Yard crews lift this 450 kg implement with a forklift, from behind. They need something under the chassis that guides each tine and keeps the machine from tipping off. Tines are up to 150 x 40 mm.

Measured forward from the chassis's rear face, three cross beams lie at 0 to 80, 260 to 340 and 480 to 560 mm. Their undersides share one plane, 308.5 mm above ground. A side rail covers 245 to 325 mm from the centre line, in the same plane. The tines go in 190 mm each side of the centre line. Bolts hang below the beams up to 77 mm from that line.

Keep 200 mm of ground clearance. Each tine takes half of the weight, about 2.2 kN. The parts get mud and scrapes. Quantity: 120 a year.

The beams can carry the machine on the tines themselves, so the pocket needs no roof. I fold a U from 3 mm S235 and weld its upper edges to the chassis: the inner one under the three beams, the outer one under the rear beam and the side rail. The tine then lifts on the beams, and the pocket only guides it and holds it down if the machine tips.

Outside it is 180 x 50 mm, which leaves 174 x 47 inside: 24 mm to spare beside the widest tine and 7 mm over its thickness. Its floor is 258.5 mm above ground, and its inner wall stands 100 mm from the centre line, clear of the bolts.

The length of 560 mm reaches from the rear face to the front of the third beam, so each pocket is held at all three. Two bends of 3 mm inside radius form it, with no tooling. The cut edges are broken by 0.3 mm, since hands get near them.

CAD program (build123d, mm):

```python
"""Fork pocket. Y points up and Z forward along the tine; y = 0 is the beams' underside, x = 0 the tine's middle, and z = 0 lies 280 mm forward of the chassis's rear face."""

import math
from build123d import *

EDGE_BREAK = 0.3  # brushed on the blanks of the larger sheet and tube pieces that hands meet (small ones are tumbled); brushed=False gives the piece as cut
POCKET = (180, 50, 560)


def folded(t, r, *walls, only=None, brushed=False):
    """Sheet metal from the corners of its walls, with bends of inside radius r. The first wall runs anticlockwise, with the metal behind it;
    each further wall starts with the edge that it is bent on. Where walls meet without a bend, a seam is left for welding.
    A housing of several pieces lists all its walls, and only says which of them are this piece."""
    sides = lambda wall: list(zip(wall, wall[1:] + wall[:1]))
    walls, bends, only = [[Vector(p) for p in wall] for wall in walls], [], only or range(len(walls))
    for child, wall in enumerate(walls[1:], 1):
        edge = wall[1] - wall[0]
        parent, k, side = next((i, k, b - a) for i in range(child) for k, (a, b) in enumerate(sides(walls[i])) if (a in wall[:2] or b in wall[:2]) and edge.cross(b - a).length < 0.01)
        if side.dot(edge) > 0:
            wall[:] = [wall[1], wall[0], *wall[:1:-1]]
        if parent in only and child in only:
            bends.append((parent, k, child))
    normals = [sum((a.cross(b) for a, b in sides(wall)), Vector()).normalized() for wall in walls]
    fold = lambda i, j, along: math.atan2(normals[i].cross(normals[j]).dot(along), normals[i].dot(normals[j]))
    flats = []
    for i, wall in enumerate(walls):
        lines, cut = [], []
        for a, b in sides(wall):
            along, setback, bent = (b - a).normalized(), 0, False
            for j in (j for j, other in enumerate(walls) if any((c == b or d == a) and (c - d).normalized() == along for c, d in sides(other))):
                angle = fold(i, j, along)
                bent = any({i, j} == {p, c} for p, _, c in bends)
                setback = (r * bent + t * (angle > 0)) * math.tan(abs(angle) / 2) + 0.3 * (j in only and not bent)
            lines.append((a + normals[i].cross(along) * setback, along))
            cut.append(not bent)
        flats.append([p + d * ((q - p).cross(e).dot(normals[i]) / d.cross(e).dot(normals[i])) for (p, d), (q, e) in zip(lines[-1:] + lines, lines)])
        if i in only:
            sheet = Solid.extrude(Face(Wire.make_polygon(flats[i])), -normals[i] * t)
            middles = [(a + b) / 2 - normals[i] * depth for (a, b), free in zip(sides(flats[i]), cut) if free for depth in (0, t)]
            add(sheet.chamfer(EDGE_BREAK, None, [e for e in sheet.edges() if e @ 0.5 in middles]) if brushed and middles else sheet)
    for parent, k, child in bends:
        (a, b), n = sides(flats[parent])[k], normals[parent]
        along = (b - a).normalized()
        a, b = a + along * max(0, (flats[child][1] - a).dot(along)), b + along * min(0, (flats[child][0] - b).dot(along))
        angle = fold(parent, child, along)
        axis = Axis(a - n * (r + t), along) if angle > 0 else Axis(a + n * r, -along)
        revolve(Face(Wire.make_polygon([a, b, b - n * t, a - n * t])), axis, abs(math.degrees(angle)))


def profiled(t, r, length, *corners, brushed=False):
    """A folded strip, centred along Z, through (x, y) corners; the metal lies to the left of the line."""
    folded(t, r, *[[(*a, length / 2), (*a, -length / 2), (*b, -length / 2), (*b, length / 2)] for a, b in zip(corners, corners[1:])], brushed=brushed)


brushed = True

w, h, length = POCKET
with BuildPart() as part:
    profiled(3, 3, length, (-w / 2, 0), (-w / 2, -h), (w / 2, -h), (w / 2, 0), brushed=brushed)

result = part.part
```
